- Carries and guides a battery that venue staff slide in and out from the robot's left.
- Pack: 165 mm wide, 340 mm long in the sliding direction, 98 mm high, 9 kg. Datum: centre of the pack's underside.
- It slides on nylon strips 2 mm thick: two beneath, and one along each flank, 5 to 25 mm above the datum. Allow 0.5 mm of play at each side.
- A 3 mm rubber pad, 70 mm wide, stops its far end.
- At the near end a strap is held by an M5 thumb screw, 58 mm toward the front and 190 mm left of the datum.
- Support: two upright 3 mm frame plates, centred 121.5 mm left and right, each with an opening 174.6 mm wide, from 4 mm below the datum to 104 mm above it.
- Load: the pack's 88 N, all on the near end as it goes in.
- 120 a year, indoors.

A shallow trough does the guiding and the carrying in one piece. I cut it from 2 mm S235 and fold up two long walls and an end stop.

Inside it is 170 mm wide: the pack, two 2 mm strips and 0.5 mm of play at each side. Outside it is 174 mm, so it passes through both frame openings and is welded there. The walls are 32 mm high and back the whole width of the flank strips.

The near end reaches 202 mm from the centre, to hold a pressed-in M5 nut for the strap. That leaves 79 mm standing out past the frame plate. With 88 N on its tip the moment is 7 N m, and the two walls alone carry it at about 10 MPa.

The end stop is narrower than the trough and stands clear of the side walls, so the three folds do not meet and the corners need no welding.

CAD program (CadQuery, mm):

```python
"""Battery tray. z = 0 is the underside of its floor, 4 mm below the datum at the pack's underside; x runs to the robot's rear, y to its right."""

import cadquery as cq

CLINCH = {5: (6.4, 8.7, 2), 6: (8.7, 11, 4)}  # shank, body, height
BATTERY_L = 165
BATTERY_W = 340
GLIDE_T = 2
BATTERY_PLAY = 0.5
TRAY_T = 2
TRAY_WALL = 32
STRAP_X = -58
STRAP_Y = -190
LINER_T = 3
TRAY_L = BATTERY_L + 2 * (BATTERY_PLAY + GLIDE_T + TRAY_T)

half, end, start = TRAY_L / 2, BATTERY_W / 2 + LINER_T + TRAY_T, STRAP_Y - 12
bend = 2 * TRAY_T  # outside radius

tray = (
    cq.Workplane("XZ", origin=(0, end - 3 * TRAY_T, 0))
    .moveTo(-half, TRAY_WALL)
    .lineTo(-half, bend)
    .tangentArcPoint((-half + bend, 0), relative=False)
    .lineTo(half - bend, 0)
    .tangentArcPoint((half, bend), relative=False)
    .lineTo(half, TRAY_WALL)
    .lineTo(half - TRAY_T, TRAY_WALL)
    .lineTo(half - TRAY_T, bend)
    .tangentArcPoint((half - bend, TRAY_T), relative=False)
    .lineTo(-half + bend, TRAY_T)
    .tangentArcPoint((-half + TRAY_T, bend), relative=False)
    .lineTo(-half + TRAY_T, TRAY_WALL)
    .close()
    .extrude(end - 3 * TRAY_T - start)
)

end_stop = (
    cq.Workplane("YZ")
    .moveTo(0, 0)
    .lineTo(end - bend, 0)
    .tangentArcPoint((end, bend), relative=False)
    .lineTo(end, TRAY_WALL)
    .lineTo(end - TRAY_T, TRAY_WALL)
    .lineTo(end - TRAY_T, bend)
    .tangentArcPoint((end - bend, TRAY_T), relative=False)
    .lineTo(0, TRAY_T)
    .close()
    .extrude(half - 3 * TRAY_T, both=True)
)

strap_hole = (
    cq.Workplane("XY")
    .center(STRAP_X, STRAP_Y)
    .circle(CLINCH[5][0] / 2)
    .extrude(TRAY_T)
)

result = tray.union(end_stop).cut(strap_hole)
```
